The right-hand one of two doors on an inspection cart's cabinet; its latch locks both. One per cart, 50 a year.

Datum: centre of the door's outer face.
- Room: 479 mm wide between hinge and cabinet middle, 688 mm high, and 20 mm deep to a post behind.
- Hinges on the right edge: M4 screws 12 mm behind the face, at heights 254, 236, -200 and -218 mm.
- Latch, 178 mm left of centre: a 22 mm barrel 42 mm above the middle, and M4 screws at the middle and 42 mm below it.
- The left door has a tongue, 1.5 mm thick, at heights 30 to 130 mm. It reaches behind this door's left edge, 18.5 to 20 mm behind the face, and must be trapped there.
- An M5 earth stud on the hinge edge, 290 mm below the middle and 12 mm behind the face.
- It opens by hand and lifts off.

A flat sheet this large would drum and bend, so the door is a shallow pan: 1.5 mm DC01, laser cut, with all four edges folded back 20 mm, the full depth there is. The folds also give hinges and earth stud a side wall to sit on. It weighs about 4 kg, which two small hinges carry easily.

At 477.5 x 682 mm it keeps 3 mm above and below, and half of a 3 mm gap to the other door. The folds stop short of each other at the corners, so no corner needs welding.

The left fold has a notch in its rim, 108 mm long and 1.8 mm deep. The tongue lies in it with 0.3 mm to spare in depth and 4 mm at each end, so while this door is shut the left one can't open and needs no lock. The latch holes, 22.4 and 4.5 mm, and those for hinges and stud are laser cut in the flat. Powder coating follows, with the stud's hole and a 12 mm circle round it masked on the inside of the fold: the earth wire's toothed washer, 10 mm across, must bite bare metal there, or the door isn't safely earthed.

The laser leaves sharp edges, and hands grip the folds' rims when the door is opened or lifted off. So all cut edges are broken by 0.3 mm before the door is coated, except those of the stud's hole: the stud is clinched into the sheet, and needs the metal at the hole's rim to hold.

The part in CadQuery (millimetres):

```python
"""Right door."""

import cadquery as cq

SKIN = 1.5
OPEN_CORNER = 2 * SKIN + 0.5  # a fold ends so far from the outside of the next, clear of its bend, so that the edges there can be broken
EDGE_BREAK = 0.3
OPENING_W, OPENING_H = 968, 688
HINGE_GAP = 5
HINGE_OUT = 5
HINGE_Z = 227
HINGE_DOOR_Y = 17
HINGE_SCREWS = (9, 27)
DOOR_GAP, DOOR_DEEP = 3, 20
DOOR_W, DOOR_H = OPENING_W / 2 - HINGE_GAP - DOOR_GAP / 2, OPENING_H - 2 * DOOR_GAP
DOOR_X = (DOOR_GAP + DOOR_W) / 2
LATCH_X = 62
LATCH_PIVOT = 42
LATCH_BARREL = 22
TONGUE_Z = (30, 130)  # on the left door's edge: the right door traps its tongue
DOOR_STUD, DOOR_STUD_D = (290, 12), 5  # earth stud in the hinge edge: below the middle, behind the face
CLEAR = {3: 3.4, 4: 4.5, 5: 5.5, 6: 6.6, 8: 9, 10: 11}


def pan(width, deep, length, plane):
    """A channel of bent sheet, open upwards, with its length centred on the plane."""
    x, r = width / 2, 2 * SKIN
    return (
        cq.Workplane(plane)
        .workplane(offset=-length / 2)
        .moveTo(-x, deep)
        .lineTo(-x, r)
        .tangentArcPoint((-x + r, 0), relative=False)
        .lineTo(x - r, 0)
        .tangentArcPoint((x, r), relative=False)
        .lineTo(x, deep)
        .lineTo(x - SKIN, deep)
        .lineTo(x - SKIN, r)
        .tangentArcPoint((x - r, SKIN), relative=False)
        .lineTo(-x + r, SKIN)
        .tangentArcPoint((-x + SKIN, r), relative=False)
        .lineTo(-x + SKIN, deep)
        .close()
        .extrude(length)
    )


def is_cut_face(face):
    """The cut faces of the sheet are those no wider than it is thick."""
    return 2 * face.Area() < SKIN * sum(edge.Length() for edge in face.Edges())


# The door lies on its face, with x to the right as it hangs and y down.
part = pan(DOOR_W, DOOR_DEEP, DOOR_H - 2 * OPEN_CORNER, "XZ").union(
    pan(DOOR_H, DOOR_DEEP, DOOR_W - 2 * OPEN_CORNER, "YZ")
)

low, high = TONGUE_Z
start, end, deep = low - 4, high + 4, SKIN + 0.3
notch = cq.Workplane(origin=(-DOOR_W / 2, -(start + end) / 2, DOOR_DEEP - deep)).box(
    4 * SKIN, end - start, deep, centered=(True, True, False)
)
part = part.cut(notch)

# both sides of the cut faces, but not the edges straight across the sheet
part = (
    part.faces()
    .filter(is_cut_face)
    .edges()
    .filter(lambda e: abs(e.Length() - SKIN) > 0.01)
    .chamfer(EDGE_BREAK)
)

hinge_edge = cq.Workplane("YZ", origin=(DOOR_W / 2 - 2 * SKIN, 0, 0))
hinge_holes = (
    hinge_edge.pushPoints([(z - dz, HINGE_DOOR_Y - HINGE_OUT) for z in (-HINGE_Z, HINGE_Z) for dz in HINGE_SCREWS])
    .circle(CLEAR[4] / 2)
    .extrude(3 * SKIN)
)
stud_hole = hinge_edge.pushPoints([DOOR_STUD]).circle(DOOR_STUD_D / 2).extrude(3 * SKIN)
part = part.cut(hinge_holes).cut(stud_hole)

for y, d in ((-LATCH_PIVOT, LATCH_BARREL + 0.4), (0, CLEAR[4]), (LATCH_PIVOT, CLEAR[4])):
    part = part.cut(cq.Workplane(origin=(LATCH_X - DOOR_X, y, -SKIN)).circle(d / 2).extrude(3 * SKIN))

# every hole but the stud's, which stays as cut
result = (
    part.edges("%CIRCLE")
    .filter(lambda e: len(e.Vertices()) == 1 and abs(2 * e.radius() - DOOR_STUD_D) > 0.01)
    .chamfer(EDGE_BREAK)
)
```
